One link of our motorcycle chain opens by hand, and it turns on two special pins. Each pin stays fast in one plate for good. The opposite plate lifts off once a spring clip has been pulled away.

From the middle of the bushing, along the pin's axis:

- Fixed plate: 4.46 mm hole, from +6.15 to +8.15 mm.
- Bushing: 4.62 mm bore, from -6.0 to +6.0 mm. The pin turns in it.
- Removable plate: 4.60 mm hole, from -6.15 to -8.15 mm.
- Clip: 0.7 mm thick, lying against the removable plate's outside. It drops over one pin's end through a 4.8 mm window, then slides sideways until a 3.6 mm wide slot holds that pin and its legs close round the other.

Stay within 10 mm of the middle at both ends. The pull across the pin is up to 3.6 kN, in dirt and with little oil. Before that, each new chain is pulled once to 6.9 kN. Yearly need: 600,000.

Two ends with different jobs share one shaft of 4.51 mm. It is 0.05 mm tight in the fixed plate, 0.11 mm free in the bushing and 0.09 mm free in the removable plate. The steel is 16MnCr5, cropped from wire, grooved, then case hardened and ground, so that the groove is cut while the metal is soft. The tip at the fixed end is then softened again by induction, since a hard case would crack as the head is riveted.

At the fixed end a round riveted head, 5.0 mm across and 1.3 mm high, keeps the plate on. Its rim has a 0.6 mm chamfer.

At the free end the groove starts level with the removable plate's outside. It is 0.8 mm wide, 0.1 mm more than the clip, with a 3.5 mm root that passes the slot. It lies outside both plates, so the shear sections keep their full 16.0 mm². A 0.7 mm collar beyond it overlaps the slot by 0.45 mm a side, and a 0.3 mm chamfer leads it through bushing and plate. The overall length is 19.1 mm.

The model, in FreeCAD:

```python
"""Master pin. As riveted: a round head above, the clip's groove and a collar below."""

import FreeCAD as App
import Part
from FreeCAD import Vector

INNER_WIDTH = 8.0  # 7.94 at least
PLATE_T = 2.0
BUSHING_L = INNER_WIDTH + 2 * PLATE_T
LEAD_IN = 0.3  # chamfer on the free end
SIDE_PLAY = 0.3  # of an inner link between its outer plates
PIN_D = 4.51  # size 428H
OUTER_GAP = BUSHING_L + SIDE_PLAY
GRIP = OUTER_GAP + 2 * PLATE_T
HEAD_H = 1.3
RIVET_D, RIVET_CHAMFER = 5.0, 0.6  # round head of a master pin
GROOVE_D, GROOVE_W = 3.5, 0.8
COLLAR_H = 0.7

pin = Part.makeCylinder(PIN_D / 2, GRIP, Vector(0, 0, -GRIP / 2))

head = Part.makeCylinder(RIVET_D / 2, HEAD_H - RIVET_CHAMFER, Vector(0, 0, GRIP / 2))
head_chamfer = Part.makeCone(
    RIVET_D / 2,
    RIVET_D / 2 - RIVET_CHAMFER,
    RIVET_CHAMFER,
    Vector(0, 0, GRIP / 2 + HEAD_H - RIVET_CHAMFER),
)

groove = Part.makeCylinder(GROOVE_D / 2, GROOVE_W, Vector(0, 0, -GRIP / 2 - GROOVE_W))

end_z = -GRIP / 2 - GROOVE_W - COLLAR_H
collar = Part.makeCylinder(PIN_D / 2, COLLAR_H - LEAD_IN, Vector(0, 0, end_z + LEAD_IN))
collar_chamfer = Part.makeCone(PIN_D / 2 - LEAD_IN, PIN_D / 2, LEAD_IN, Vector(0, 0, end_z))

result = pin.multiFuse([head, head_chamfer, groove, collar, collar_chamfer]).removeSplitter()
Part.show(result)
```
